Dough sticks to the smooth rollers of our pasta machine. Design the part that peels it off, one under each roller, 200,000 a year.

Put the datum on the roller's axis, with y toward the nip and z up. The roller is 24 mm across and its surface moves down at the nip. The side plates are 150 mm apart inside and 1.2 mm thick, and may be pierced. A fixed wall stands 8.2 mm from the axis on the side away from the nip. The sheet must fall freely past the nip side, beyond y = 12.

One of the two rollers shifts 1.25 mm either way in y and drops by up to 1.2 mm as the thickness is set, and the part must stay in contact. The cook reaches under here to take the sheet, so leave no thin edge pointing down. Food contact, cleaned by brush.

To follow a roller that moves more than a millimetre, the part has to be its own spring. I use 0.25 mm stainless spring strip, 301, formed in a progressive die and then brushed to take the burr off its edges.

The blade meets the roller 35 degrees below the horizontal on the nip side. It points up against the motion and lies about 12 degrees off the tangent, so it lifts the sheet instead of digging in. It is 18 mm long. In the die it is bent 6 degrees further than it sits, which presses it on the roller. That is 1.9 mm at the tip, and the shifting roller draws back from the blade by only about 0.6 mm.

A flat blade this thin would twist, so it continues into a 10 mm foot and a 7.5 mm upright flange, making a channel. The flange also turns the free edge up, away from fingers, and stays 0.9 mm from the wall. Three 3 mm tabs at each end, one on each flat, sit in the side plates. The blade's tab is near its root, which leaves the tip free to flex.

The part in FreeCAD (millimetres):

```python
"""Scraper, drawn as it sits on the roller, without the extra bend from the die.

The origin is on the roller's axis, midway between the side plates. X is the brief's y, Y is its z, and Z runs along the roller.
"""

from math import atan2, cos, degrees, radians, sin
import FreeCAD as App
import Part
from FreeCAD import Vector


def polar(r, angle, about=(0, 0)):
    return about[0] + r * cos(radians(angle)), about[1] + r * sin(radians(angle))


HALF = 75
PLATE_T = 1.2
ROLLER_D = 24
SPAN, TAB_NOSE, TAB_TAPER = HALF - 0.2, 1.5, 0.8  # a tapered nose leads each tab into its slot
TAB_END = HALF + PLATE_T + TAB_NOSE
SCRAPER_T = 0.25
SCRAPER_R = 1.2  # inside bend radius
SCRAPER_BITE = 0.1
SCRAPER_TIP = polar(ROLLER_D / 2 + SCRAPER_T / 2 - SCRAPER_BITE, -35)
SCRAPER_ROOT = polar(18, -113, SCRAPER_TIP)
SCRAPER_HEEL = polar(10, 180, SCRAPER_ROOT)
SCRAPER_LINE = [SCRAPER_TIP, SCRAPER_ROOT, SCRAPER_HEEL, polar(7.5, 90, SCRAPER_HEEL)]
SCRAPER_TABS = [(1, 5, 3), (0, 14.8, 3), (2, 5, 3)]  # flat, distance along it, width


def flat_angle(start, end):
    return degrees(atan2(end[1] - start[1], end[0] - start[0]))


def strip_side(line, d):
    """The line moved d to its left, with sharp corners."""
    angles = [flat_angle(p, q) for p, q in zip(line, line[1:])]
    points = [polar(d, angles[0] + 90, line[0])]
    for corner, a0, a1 in zip(line[1:-1], angles, angles[1:]):
        half_turn = ((a1 - a0 + 180) % 360 - 180) / 2
        points.append(polar(d / cos(radians(half_turn)), a0 + half_turn + 90, corner))
    points.append(polar(d, angles[-1] + 90, line[-1]))
    return points


def prism(points, direction):
    return Part.Face(Part.makePolygon(points + points[:1])).extrude(direction)


def band(line, t, r):
    """Bent strip whose bends all turn right."""
    outer, inner = strip_side(line, t / 2), strip_side(line, -t / 2)
    body = prism([Vector(x, y, -SPAN) for x, y in outer + inner[::-1]], Vector(0, 0, 2 * SPAN))
    # the inside of each bend goes first, as the strip is thinner than the bend radius
    for corners, radius in ((inner[1:-1], r), (outer[1:-1], r + t)):
        for x, y in corners:
            middle = Vector(x, y, 0)
            edge = min(body.Edges, key=lambda e: e.CenterOfMass.distanceToPoint(middle))
            body = body.makeFillet(radius, [edge])
    return body


def tab_places(line, tabs):
    """Each tab's placement, X along its flat, and its width."""
    for flat, along, width in tabs:
        angle = flat_angle(line[flat], line[flat + 1])
        x, y = polar(along, angle, line[flat])
        yield App.Placement(Vector(x, y, 0), App.Rotation(Vector(0, 0, 1), angle)), width


def tab_outline(width):
    half, shoulder = width / 2, TAB_END - TAB_NOSE
    side = [(half - TAB_TAPER, -TAB_END), (half, -shoulder), (half, shoulder), (half - TAB_TAPER, TAB_END)]
    return side + [(-u, -v) for u, v in side]


part = band(SCRAPER_LINE, SCRAPER_T, SCRAPER_R)
for placement, width in tab_places(SCRAPER_LINE, SCRAPER_TABS):
    tab = prism([Vector(u, -SCRAPER_T / 2, v) for u, v in tab_outline(width)], Vector(0, SCRAPER_T, 0))
    tab.Placement = placement
    part = part.fuse(tab).removeSplitter()

result = part
Part.show(result)
```
